The shaft carries a toy quadcopter's propeller at the top and its gear at the bottom. Datum: top face of the upper bearing, z up.

- Bearings: oiled bronze bushes with 2.00 mm bores, from z -2 to 0 and from -10.3 to -8.3.
- Coupler above: stands on z 0, with a bore of 2.00 mm, 4 mm deep. The joint is permanent and sets the end play.
- Gear: from z -14 to -11, with a D-shaped bore of 2.00 mm whose flat lies 0.615 mm from the axis and ends at z -11.3, in the chamfer at the bore's top. It must come off downward for replacement.
- Washer between the gear and the lower bearing: ISO 7089 M2, 0.3 mm thick, loose on the shaft.
- Clip under the gear: DIN 6799 for a 1.2 mm groove, 0.3 mm thick, top at z -14.1.
- Nothing below z -16.
- Torque 5 mN·m, lift 0.47 N, 6,000 rpm.
- Stored damp.
- Quantity: 400,000 a year.

Damp storage calls for a steel that doesn't rust in its bushes: stainless 304. At 400,000 a year the blank is cold headed from wire, with its tail extruded, then ground.

The journal is 1.97 mm, which leaves 0.03 mm in the bushes. The top 3.7 mm is knurled to 2.06 mm and pressed into the coupler until it bottoms. The shaft is 19.2 mm long, and the distance from its top to the clip's groove then sets the end play.

At the lower end a flat is ground 0.6 mm from the axis. It drives the gear, and its shoulder stops the gear from sliding further up. The flatted section sees about 6 MPa in torsion: 16 x 5 / (π x 1.585³).

Below the gear the shaft steps down to a 1.5 mm tail with the 1.2 mm groove for the clip. The groove carries only the lift, 0.47 N on 1.13 mm², or 0.4 MPa. Nothing at this end is wider than the journal, so the gear slides off once the clip is out.

The part in build123d (millimetres):

```python
"""Propeller shaft. The wheel slides up the flat to its shoulder and is kept by the clip; the middle runs in the bushes; the knurled end, drawn as a plain cylinder, is pressed into the coupler.
The origin is at the shaft's lower end, z -15.2 in the brief. WHEEL_Z, BUSH_Z, COUPLER_Z, CLIP_Z and SHAFT_Z count from a level 38 below the brief's datum."""

import math
from build123d import *

DRAFT = 1
PLAY = 0.1
LEAD_IN = 0.3
WHEEL_Z = 24
WHEEL_HUB_H = 3
BUSH_L = 2
SHAFT_D = 2
WASHER_T, END_PLAY, RUNNING_PLAY = 0.3, 0.4, 0.03
METAL_PRESS = 0.06
BUSH_Z = (WHEEL_Z + WHEEL_HUB_H + WASHER_T + END_PLAY, 36)
COUPLER_Z = BUSH_Z[1] + BUSH_L
SHAFT_GRIP = 4
CLIP_GROOVE_D = 1.2
CLIP_T = 0.3
CLIP_PLAY = 0.05
SHAFT_TAIL_D, SHAFT_TAIL, SHAFT_FLAT = 1.5, 0.8, 0.6  # the tail below the clip; from the axis to the flat that drives the wheel
CLIP_Z = WHEEL_Z - PLAY - CLIP_T
SHAFT_Z = CLIP_Z - SHAFT_TAIL
SHAFT_L = COUPLER_Z + SHAFT_GRIP - SHAFT_Z
SHAFT_FLAT_L = WHEEL_Z + WHEEL_HUB_H - LEAD_IN + CLIP_PLAY - SHAFT_Z


def lean(height, draft=DRAFT):
    return abs(height) * math.tan(math.radians(draft))


def pad(length, width, z0, z1, x=0, y=0, draft=DRAFT, radius=0):
    """A rectangular rib, block or pocket, length x width at z0, that narrows toward z1."""
    with BuildPart() as block:
        for z, less in ((z0, 0), (z1, 2 * lean(z1 - z0, draft))):
            with BuildSketch(Plane((x, y, z))):
                if radius:
                    RectangleRounded(length - less, width - less, radius)
                else:
                    Rectangle(length - less, width - less)
        loft(ruled=True)
    return block.part


def turned(profile, axis=Axis.Z, arc=360):
    """A solid of revolution from corners in the XZ plane."""
    with BuildPart() as solid:
        with BuildSketch(Plane.XZ):
            Polygon(*profile, align=None)
        revolve(axis=axis, revolution_arc=arc)
    return solid.part


tail, groove, journal, head = SHAFT_TAIL_D / 2, CLIP_GROOVE_D / 2, (SHAFT_D - RUNNING_PLAY) / 2, (SHAFT_D + METAL_PRESS) / 2
grip, groove_top = SHAFT_L - SHAFT_GRIP, SHAFT_TAIL + CLIP_T + CLIP_PLAY
with BuildPart() as shaft:
    add(turned([(0, 0), (tail - 0.1, 0), (tail, 0.15), (tail, SHAFT_TAIL), (groove, SHAFT_TAIL), (groove, groove_top), (tail, groove_top), (tail, groove_top + 0.1),
                (journal, groove_top + 0.5), (journal, grip + 0.2), (head, grip + 0.3), (head, SHAFT_L - 0.4), (head - 0.2, SHAFT_L), (0, SHAFT_L)]))
    add(pad(2 * SHAFT_D, SHAFT_D, -1, SHAFT_FLAT_L, y=SHAFT_FLAT + SHAFT_D / 2, draft=0), mode=Mode.SUBTRACT)

result = shaft.part
```
